Floor of a spray drone's hexagonal hub. Origin at the centre, +x along one arm, mm.

- Outline: 410 across flats, one flat facing each arm (every 60°).
- Each hinge: M3 at radii 156 and 175, ±17.7 across. Its cheeks, 41.4 wide, pass below the floor from radius 181.
- Folded arm, 27 wide, stops on the plate's edge at radius 167.3. Its knobs sweep in to radius 201, out to ±29.
- M3: posts, radius 88, 30° off the arms; fuse (±32, 174); sockets (±24, 200/214); tee (−14, −110). Tapping screws, 2.9: covers (197, ±62) per arm; radar (±27, −140/−210). Pegs, 3.0: (±27, −161).
- M4: legs at (±130, ±130), three on a 23 circle, one outward.
- Standoffs pressed into 4.2 holes: (±46, ±27).
- 14 mm grommets: (−45, 166), (31, 31), (12, −161), (140, 102).
- 58 N·m per hinge, shared with a roof 41 above.
- Spray must drain. 50 a year.

The hinge moment becomes a pull in the plate's own plane: 58 N·m over 41 mm is 1.4 kN, spread over four M3 screws. A flat 1.5 mm sheet of 6061-T6 carries that without ribs or folds.

The plate is mostly holes and notches, so it is laser-cut in one pass, deburred and anodised. Holes are 3.4 mm for M3, tapping screws and pegs, and 4.5 mm for M4.

Each arm's notch has three steps. The innermost edge, at radius 167.3, is the stop for the folded arm. The next leaves 0.5 mm beside the hinge's cheeks. The outer one is cut back to radius 198, so that the knobs pass with about 3 mm to spare.

Three 4 mm drains lie in each of the six corners, and let out spray that gets into the hub.

The part in FreeCAD (millimetres):

```python
"""Lower plate."""

import math
import FreeCAD as App
import Part
from FreeCAD import Vector

CLEAR = {2: 2.4, 2.5: 2.9, 3: 3.4, 4: 4.5, 5: 5.3}
CLINCH_HOLE = 4.2
GROMMET_HOLE = 14
ARMS = 6
SHEET = 1.5
HUB_FLAT = 205
HUB_TIP = HUB_FLAT / math.cos(math.pi / ARMS)
COVER_SCREW = (197, 62)
POST_R = 88
DRAIN_D, DRAINS = 4, [(196, 16), (196, -16), (220, 0)]
DIHEDRAL, FOLD_RANGE = 5, 90
PIVOT_R = 180
PIVOT_UP = 15
CHEEK_IN = 14.7
CHEEK_OUT = 20.7
SOLE_SCREWS = [(x, side * (CHEEK_IN + CHEEK_OUT) / 2) for x in (-24, -5) for side in (1, -1)]
LOBE_FROM = 0.5
TAIL_R = 14
LUG_OUT = 13.5
LEG_XY = 130
SOCKET_PCD = 23
TEE_AT = (-14, -110, 480)
RADAR_SCREWS = (-27, 27)
BRACKET_SCREWS = (-140, -210)
BRACKET_PEG = -161
RADAR_LEAD = (12, -161)
FLOW_LEAD = (140, 102)
INLETS = [(24, 226), (-24, 226)]
INLET_SCREWS = (-26, -12)
BOARD_SCREWS = [(x, y) for x in (46, -46) for y in (27, -27)]
FUSE_AT = (0, 174)
FUSE_SCREW = 32
FLOOR_GROMMET = (-45, 166)
AERIAL_HOLE = (31, 31)


def polar(r, angle):
    return r * math.cos(math.radians(angle)), r * math.sin(math.radians(angle))


def turn(point, angle):
    c, s = polar(1, angle)
    return point[0] * c - point[1] * s, point[0] * s + point[1] * c


def prism(points):
    corners = [Vector(x, y, 0) for x, y in points]
    return Part.Face(Part.makePolygon(corners + corners[:1])).extrude(Vector(0, 0, SHEET))


ARM_ANGLES = [360 / ARMS * k for k in range(ARMS)]
COVER_ANGLES = [a + 180 / ARMS for a in ARM_ANGLES]
LEG_ANGLES = [45, 135, 225, 315]
LEG_R = LEG_XY * math.sqrt(2)
SOCKET_SCREWS = [polar(SOCKET_PCD / 2, a) for a in (0, 120, 240)]
SOLE_HOLES = [turn((PIVOT_R + x, y), a) for a in ARM_ANGLES for x, y in SOLE_SCREWS]
COVER_HOLES = [turn((COVER_SCREW[0], side * COVER_SCREW[1]), a) for a in ARM_ANGLES for side in (1, -1)]
POST_HOLES = [polar(POST_R, a) for a in COVER_ANGLES]
FUSE_HOLES = [(FUSE_AT[0] + side * FUSE_SCREW, FUSE_AT[1]) for side in (1, -1)]
LEG_HOLES = [turn((LEG_R + x, y), a) for a in LEG_ANGLES for x, y in SOCKET_SCREWS]
INLET_HOLES = [(x, y + back) for x, y in INLETS for back in INLET_SCREWS]
NOSE_HOLES, PEG_HOLES = [(x, y) for x in RADAR_SCREWS for y in BRACKET_SCREWS], [(x, BRACKET_PEG) for x in RADAR_SCREWS]
FLOOR_GROMMETS = [FLOOR_GROMMET, AERIAL_HOLE, RADAR_LEAD, FLOW_LEAD]
HANG = math.radians(FOLD_RANGE - DIHEDRAL)
FOLD_STOP_R = PIVOT_R + (PIVOT_UP * math.cos(HANG) - TAIL_R) / math.sin(HANG)  # where a folded root meets the lower plate

plate = prism([polar(HUB_TIP, a) for a in COVER_ANGLES])

notch = [(FOLD_STOP_R, LUG_OUT + 0.5), (PIVOT_R + LOBE_FROM, LUG_OUT + 0.5), (PIVOT_R + LOBE_FROM, CHEEK_OUT + 0.5),
         (HUB_FLAT - 7, CHEEK_OUT + 0.5), (HUB_FLAT - 7, 32), (HUB_FLAT + 1, 40)]
outline = [(x, -y) for x, y in notch] + notch[::-1]
cutters = [prism([turn(p, a) for p in outline]) for a in ARM_ANGLES]

holes = [
    (CLEAR[3], SOLE_HOLES + COVER_HOLES + POST_HOLES + FUSE_HOLES + INLET_HOLES + [TEE_AT[:2]] + NOSE_HOLES + PEG_HOLES),
    (CLEAR[4], LEG_HOLES),
    (CLINCH_HOLE, BOARD_SCREWS),
    (DRAIN_D, [turn(p, a) for a in COVER_ANGLES for p in DRAINS]),
    (GROMMET_HOLE, FLOOR_GROMMETS),
]
for diameter, points in holes:
    cutters += [Part.makeCylinder(diameter / 2, SHEET, Vector(x, y, 0)) for x, y in points]

result = plate.cut(cutters)
Part.show(result)
```
